The upper arm of a prosthesis is turned by hand and held by friction. This ring joins the lower half to the collar it turns in. Heights are from the top of the lower half's stem.

- Stem: aluminium, 46 mm across, with a 16 mm recess 2.5 deep and four M4 threads on a 12.5 mm radius.
- Collar: painted aluminium, 62 mm outside, 35 mm bore, its web from height 4 to 8. The ring carries it from below, greased.
- A clamp plate rests on the web. Four shoulder screws, 5 mm with M4 × 4.5 threads on a 13 mm radius, pull it down with 620 N; their shoulders seat on the ring at height 7.7.
- A 4 × 6 mm stop pin runs in a track in the collar's underside, 22 mm radius, 2.2 deep.
- A cable passes through a 12 mm centre hole.
- Friction torque to 6 N m, bending 5.6 N m. Sweat. Twelve a year.

This is a bearing, a clamp anchor and a spacer in one, and all its main faces are round, so I turn it in one piece. Brass C360 runs on the aluminium collar without the galling that aluminium on aluminium risks. It is heavier, which I accept on a part this thin.

Sweat is the weak spot: where it wets brass and bare aluminium together, it eats the aluminium, and bare faces would have only grease to keep the two apart. So I ask the designer of stem and collar to have the faces that touch the ring, and the stop pin's track, hard-anodised, 25 µm, and free of paint, with the 16 mm recess and the 35 mm bore to size after that. The stem's M4 threads are masked, to keep their fit. Their screws still connect ring and stem, so thread lock seals the sweat out of these bare threads. Both joints are greased on assembly, clear of the threads.

The flange is 53 mm across and 4 mm thick, and carries the collar on its upper face. The hub is 34.92 mm in the 35 mm bore, so it turns with 0.08 mm of play. It ends 0.3 mm below the web's top, so the clamp plate presses on the collar and never on the hub. Underneath, a 15.95 mm spigot, 2 mm long, centres the ring in the stem.

Four M4 screws sink into 4.2 mm deep counterbores, out of the plate's way. Between them are the four threads for the shoulder screws, in 7.7 mm of metal. The stop pin is pressed through the flange and stands 2 mm into its track.

CAD program (CadQuery, mm):

```python
"""Turntable ring. The top of the stem, height 0 in the brief, is at z = 31 here."""

import cadquery as cq

PRESS = 0.02
RUN = 0.05
CLEARANCE = {1.6: 1.8, 2: 2.3, 2.5: 2.8, 3: 3.4, 4: 4.5}
STEM_TOP = 31
RING_D, COLLAR_FOOT = 53, 35
COLLAR_WEB = 39
HUB_D = 35
HUB_CIRCLE = 12.5
COUNTERBORE = 4.2
LEAD_BORE = 12
SPRING_CIRCLE = 13
STOP_RADIUS = 22
STOP_D = 4

HUB_TOP = COLLAR_WEB - 0.3
TURNTABLE_PROFILE = [
    (LEAD_BORE / 2, STEM_TOP - 2), (7.6, STEM_TOP - 2), (8 - RUN / 2, STEM_TOP - 1.6), (8 - RUN / 2, STEM_TOP), (RING_D / 2 - 0.4, STEM_TOP), (RING_D / 2, STEM_TOP + 0.4),
    (RING_D / 2, COLLAR_FOOT - 0.4), (RING_D / 2 - 0.4, COLLAR_FOOT), ((HUB_D - 0.08) / 2, COLLAR_FOOT), ((HUB_D - 0.08) / 2, HUB_TOP - 0.4), (HUB_D / 2 - 0.44, HUB_TOP), (LEAD_BORE / 2, HUB_TOP),
]

ring = (
    cq.Workplane("XZ")
    .polyline(TURNTABLE_PROFILE)
    .close()
    .revolve(360, (0, 0), (0, 1))
    .copyWorkplane(cq.Workplane("XY", origin=(0, 0, HUB_TOP)))
    .polarArray(HUB_CIRCLE, 45, 360, 4)
    .cboreHole(CLEARANCE[4], 7.5, COUNTERBORE)
    .polarArray(SPRING_CIRCLE, 0, 360, 4)
    .hole(4)
    .pushPoints([(-STOP_RADIUS, 0)])
    .hole(STOP_D - PRESS)
)

result = ring
```
